Technicians set a pipette's volume by turning a dial, and the setting must not creep. This part gives a click at each 0.1 µL and closes the counter from above. Heights are from 0.1 mm above the top counter drum.

- The dial turns a 10 mm hub of PA6, 4 mm high, with ten V notches of 100°. Their bottoms lie 4.33 mm from the axis.
- Setting may take 40 N mm, of which an estimated 11 is friction elsewhere. A slanted thumb may twist the dial with about 14 N mm.
- Handle: 17 mm bore, with a slot behind it 8.1 mm wide. The slot's ceiling is at 4.3 mm, and the room ends 12 mm behind the axis.
- A fixed 1.5 mm steel axle, 9.8 mm behind the axis, ends at 3.8 mm. The pinion on it reaches up to −0.9 mm and must stay on, free to turn.
- 15 to 40 °C, no oil.
- 50,000 a year.

The clicks need arms that bend at every figure and stay slightly bent for months in between. Acetal is springy and slides on the hub without oil, so ring, arms and key are one moulding.

Two arms start at the key and mirror each other. Their noses lie on opposite sides, so their pushes on the hub cancel at rest. In turning, one pushes 2 to 3 N harder than the other, and the hub's bearing takes the difference. Each arm is 0.8 mm thick, 4 mm high and about 8.2 mm long, curved round the hub to fit inside the ring. Its round nose is held 0.2 mm outward in a notch and 0.6 mm on the hub's full diameter. The strain is 1.5 × 0.8 × 0.6 / 8.2² = 1.1% in passing and a third of that at rest, which limits creep.

The arms are mirrored for the sake of the torque. Two arms 1.1 mm thick and 10.2 mm long that both run counterclockwise from root to nose, seen from above, miss the 40 N mm. Turned that way, the hub pulls the noses almost in line with their roots, and the arms can hardly open. Worked as curved beams on a stiff ring (2800 N/mm², friction 0.1), their clicks take about 60 N mm, or 71 with the friction elsewhere; clockwise they take about 15, or 26.

With mirrored arms, one opens easily whichever way the dial turns, and at 0.8 mm the other is soft enough. The clicks take about 18 N mm either way, or 29 in all. With friction of 0.2 it is 34 in all, and the rubbing that the uneven push adds at the hub's bearing isn't counted, so the margin to 40 N mm is still thin and the torque is to be tested.

The 16.9 mm ring centres in the bore, and a key 7.9 mm wide in the slot takes the torque. A 1.46 mm hole presses on the axle. The boss round it reaches down to 0.1 mm above the pinion.

The part in build123d (millimetres):

```python
"""Click spring. Two arms whose noses are drawn 0.2 into the notches. Pressed on the axle, it closes the counter."""

from build123d import *

UP = (Align.CENTER, Align.CENTER, Align.MIN)
SLOT_W = 9.2
MODULE = 0.7
RING_TEETH = 20
PINION_TEETH = 8
AXLE_X = MODULE * (RING_TEETH + PINION_TEETH) / 2
AXLE_SEAT = 1.46
TEETH_H = 1.2
CARRY_H = 1.2
LOCK_H = 1
BAND = 2.8
RING_PITCH = CARRY_H + LOCK_H + BAND + TEETH_H
UNITS = 38.9
PINION = UNITS - TEETH_H + 0.2
CLICK = 51.2
CLICK_T = 4
CLICK_R = 8.45
CLICK_HUB_R = 5


def outline(*points, on=Plane.XZ):
    """A face through points: (r, z) of a round piece, or a side view."""
    with BuildSketch(on) as sketch:
        with BuildLine():
            Polyline(*points, close=True)
        make_face()
    return sketch.sketch


inner = CLICK_HUB_R + 0.3
with BuildPart() as spring:
    with BuildSketch():
        Circle(CLICK_R)
        with Locations((8, 0)):
            Rectangle(4, SLOT_W - 1.3)
        with Locations((AXLE_X, 0)):
            Circle(2)
        Circle(CLICK_R - 1.1, mode=Mode.SUBTRACT)
        with PolarLocations(inner, 2, 90):
            Circle(0.9)
    extrude(amount=CLICK_T)
    # Mirrored arms, so that the dial turns alike both ways, and their root at the key
    revolve(Rot(Z=-92) * outline((inner, 0), (inner + 0.8, 0), (inner + 0.8, CLICK_T), (inner, CLICK_T)), Axis.Z, 184)
    revolve(Rot(Z=-8) * outline((inner + 0.4, 0), (8, 0), (8, CLICK_T), (inner + 0.4, CLICK_T)), Axis.Z, 16)
    with Locations((AXLE_X, 0, PINION + 2 * RING_PITCH + 0.1 - CLICK)):  # boss over the pinions
        Cylinder(1.7, 2, align=UP)
        Cylinder(AXLE_SEAT / 2, 2 * CLICK_T, align=UP, mode=Mode.SUBTRACT)

result = spring.part
```
